The last gear of a robot's wheel drive turns the wheel's axle and also keeps that axle from sliding endwise. It works in a bay 8.2 mm wide between two beams; from the bay's inner face, the idler that drives it has its teeth at 4.2 to 8.0 mm and a 1.5 × 8 mm spring pin crosses the round 4.8 mm axle at 2.2 mm. The idler has 24 teeth of module 1, 20 degrees and a profile shift of -0.3, and turns at the wheel's own speed on an axis 24 mm away. At a stall 0.097 N m passes in either direction; the gear runs greased and open at 90 rpm, and the robot has one on each side, two in all.

Equal speed on 24 mm centres means 24 teeth of module 1, here with a shift of +0.3 to match the idler. At a stall the teeth carry 97 / 12 = 8 N, which suits acetal, and acetal can also rub on the beams.

The toothed part is 3.8 mm wide. A hub 9 mm across and 4 mm long brings the whole to 7.8 mm, so the gear fills the bay with 0.4 mm of play and locates the axle without collars.

The drive reverses, so I do not trust a press fit on a smooth axle. The spring pin goes through the middle of the hub. It bears on 1.6 mm of acetal at each side, with about 15 N at a stall, or 6 MPa. The hub is 1 mm wider than the pin is long, so nothing sticks out. The gear is turned and reamed, drilled for the pin, and hobbed.

CAD program (CadQuery, mm):

```python
"""Wheel gear. The origin is in the middle of the teeth, 6.1 mm from the bay's inner face; z points to the hub and that face."""

import math
import cadquery as cq

WIDE_LEAD_IN = 0.6
SINK_ANGLE = 120
AXLE_D = 4.8
FACE = 3.8
MODULE, PRESSURE_ANGLE, BACKLASH = 1, 20, 0.12
SHIFT = 0.3  # of the tooth profile: plus on this gear, minus on the idler
GEAR = 24  # teeth
GEAR_HUB_D, GEAR_HUB_L = 9, 4  # the wheel gear fills its bay and so locates the axle
CROSS_PIN_D = 1.5


def polar(radius, angle):
    return radius * math.cos(math.radians(angle)), radius * math.sin(math.radians(angle))


CROSS_PIN_Z = (FACE + GEAR_HUB_L) / 2


def half_tooth(r, teeth, shift):
    """Half a tooth's angle at radius r: the involute, or the root curve that the hob leaves."""
    alpha, pitch_r = math.radians(PRESSURE_ANGLE), MODULE * teeth / 2
    root_r = pitch_r - MODULE * (1.25 - shift)
    flank = math.acos(min(pitch_r * math.cos(alpha) / r, 1))
    involute = (MODULE * (math.pi / 2 + 2 * shift * math.tan(alpha)) - BACKLASH) / (2 * pitch_r) + math.tan(alpha) - alpha - math.tan(flank) + flank
    corner, run = MODULE * (math.pi / 4 - 1.25 * math.tan(alpha)) + BACKLASH / 2, math.sqrt(max(r * r - root_r * root_r, 0))
    root = math.pi / teeth - corner / pitch_r - abs(math.atan(run / root_r) - run / pitch_r)
    return math.degrees(min(involute, root) if flank else root)


def toothed(teeth, shift, wide):
    """A spur gear blank with a tooth on +x."""
    root_r, tip_r = MODULE * (teeth / 2 - 1.25 + shift), MODULE * (teeth + 2 + 2 * shift) / 2
    radii = [root_r + (tip_r - root_r) * f for f in (0, 0.08, 0.25, 0.45, 0.65, 0.83, 1)]
    flank = [(r, half_tooth(r, teeth, shift)) for r in radii]
    step = 360 / teeth
    profile = cq.Workplane("XY").moveTo(*polar(root_r, -flank[0][1]))
    for k in range(teeth):
        mid = k * step
        rising = [polar(r, mid - a) for r, a in flank]
        falling = [polar(r, mid + a) for r, a in reversed(flank)]
        profile = (
            profile.spline(rising[1:], includeCurrent=True)
            .threePointArc(polar(tip_r, mid), falling[0])
            .spline(falling[1:], includeCurrent=True)
            .threePointArc(polar(root_r, mid + step / 2), polar(root_r, mid + step - flank[0][1]))
        )
    return profile.close().extrude(wide / 2, both=True)


WHEEL_GEAR_SINK_D = AXLE_D + 2 * WIDE_LEAD_IN

hub = cq.Workplane("XY", origin=(0, 0, FACE / 2)).circle(GEAR_HUB_D / 2).extrude(GEAR_HUB_L)
cross_pin = cq.Workplane("XZ", origin=(0, 0, CROSS_PIN_Z)).circle(CROSS_PIN_D / 2).extrude(GEAR_HUB_D, both=True)

result = (
    toothed(GEAR, SHIFT, FACE)
    .union(hub)
    .copyWorkplane(cq.Workplane("XY", origin=(0, 0, FACE / 2 + GEAR_HUB_L)))
    .cskHole(AXLE_D, WHEEL_GEAR_SINK_D, SINK_ANGLE)
    .cut(cross_pin)
)
```
